- Holds a servo motor, hanging shaft upward, and slides with it to tension a toothed belt.
- Datum: motor axis at its working position, y away from the driven pulley; mm.
- Motor: spigot 110, four M8 on a 145 circle at 45 degrees. The screws come from below and reach 12 past the flange.
- Support below: four M8 threads at x ±86, y ±50.
- Adjustment: 10 toward the driven pulley to lay the belt on, 4 away to tension it.
- An M6 x 40 screw pulls from the rear, on x 0 at half this part's thickness. Its head bears at y 101.5.
- Room: a cover 211 wide inside; a bar whose face is at y 81.5; the motor's pulley, 16 above the support.
- Loads: 10 kg of motor and pulley; belt pull 400 N plus pretension.
- 150 a year.

The pulley leaves 16 mm of height, and the motor's M8 screws want about one and a half diameters of thread. A 12.7 mm plate gives both, with 3.3 mm left under the pulley. S235 is laser-cut to outline, then the 110 mm spigot seat, slots and threads are milled.

The slots are 9 x 23 mm, which gives 14 mm of movement. Their centres are shifted 3 mm to the rear, and this splits the movement into 10 mm forward and 4 mm back.

The plate is 206 mm wide, so it stays 2.5 mm clear of the cover on each side. It is 148 mm deep, so its rear edge still has 3.5 mm to the bar when fully tensioned.

The tension screw enters the rear edge through an 18 mm deep M6 thread. It reaches 12.5 mm in at the working position and 16.5 mm at the end of the adjustment, so it never bottoms. The thread's core hole is 21 mm deep, and only 19 mm of metal lies between the rear edge and the spigot seat, so the hole opens into the seat. Its burr must be taken off there before the motor goes in.

CAD program (build123d, mm):

```python
"""Motor plate."""

import math
from build123d import *

SIDES = (-1, 1)
UP = Rot(0, 0, 0)
BACK = Rot(90, 180, 0)
PITCH = {3: 0.5, 4: 0.7, 5: 0.8, 6: 1, 8: 1.25, 10: 1.5, 12: 1.75, 16: 2}
CLEAR = {3: 3.4, 4: 4.5, 5: 5.5, 6: 6.6, 8: 9, 10: 11, 12: 13.5, 16: 18}
motor_spigot = 110
motor_circle = 145
motor_plate_t, motor_plate_w, motor_plate_d = 12.7, 206, 148  # the width stays clear of the belt cover
motor_slots = [(sx * 86, sy * 50) for sx in SIDES for sy in SIDES]
motor_slot_l, motor_slot_shift, tension_thread = 23, 3, 18


def disc(d, z0, z1, places=(UP,), mode=Mode.ADD):
    with Locations(*[p * Pos(0, 0, (z0 + z1) / 2) for p in places]):
        Cylinder(d / 2, z1 - z0, mode=mode)


def slab(w, h, z0, z1, r=0, places=(UP,), mode=Mode.ADD):
    with BuildSketch(*[Plane(p).offset(z0) for p in places]) as shape:
        RectangleRounded(w, h, r) if r else Rectangle(w, h)
    extrude(shape.sketch, z1 - z0, mode=mode)


def drill(places, d, depth):
    """Holes from each place, against its z."""
    disc(d, -depth, 0, places, Mode.SUBTRACT)


def core(d, pitch=None):
    """The tap drill of a thread."""
    return round(d - (pitch or PITCH[d]) + 0.01, 1)


def tap(places, d, depth):
    """Threads of this depth, with the core hole three pitches deeper."""
    drill(places, d, depth)
    drill(places, core(d), depth + 3 * PITCH[d])


def slot(places, w, length, depth):
    """Round-ended slots along each place's y."""
    with BuildSketch(*[Plane(p) for p in places]) as shape:
        SlotOverall(length, w, rotation=90)
    extrude(shape.sketch, -depth, mode=Mode.SUBTRACT)


def spots(place, points):
    return [place * Pos(*p) for p in points]


def circle(d, angles):
    return [(d / 2 * math.cos(math.radians(a)), d / 2 * math.sin(math.radians(a))) for a in angles]


motor_holes = circle(motor_circle, range(45, 360, 90))

with BuildPart() as part:
    slab(motor_plate_w, motor_plate_d, 0, motor_plate_t, 6)
    face = Pos(0, 0, motor_plate_t)
    drill([face], motor_spigot, motor_plate_t)  # servo 130 input
    drill(spots(face, motor_holes), 8, motor_plate_t)
    slot(spots(face * Pos(0, motor_slot_shift), motor_slots), CLEAR[8], motor_slot_l, motor_plate_t)
    tap([Pos(0, motor_plate_d / 2, motor_plate_t / 2) * BACK], 6, tension_thread)

result = part.part
```
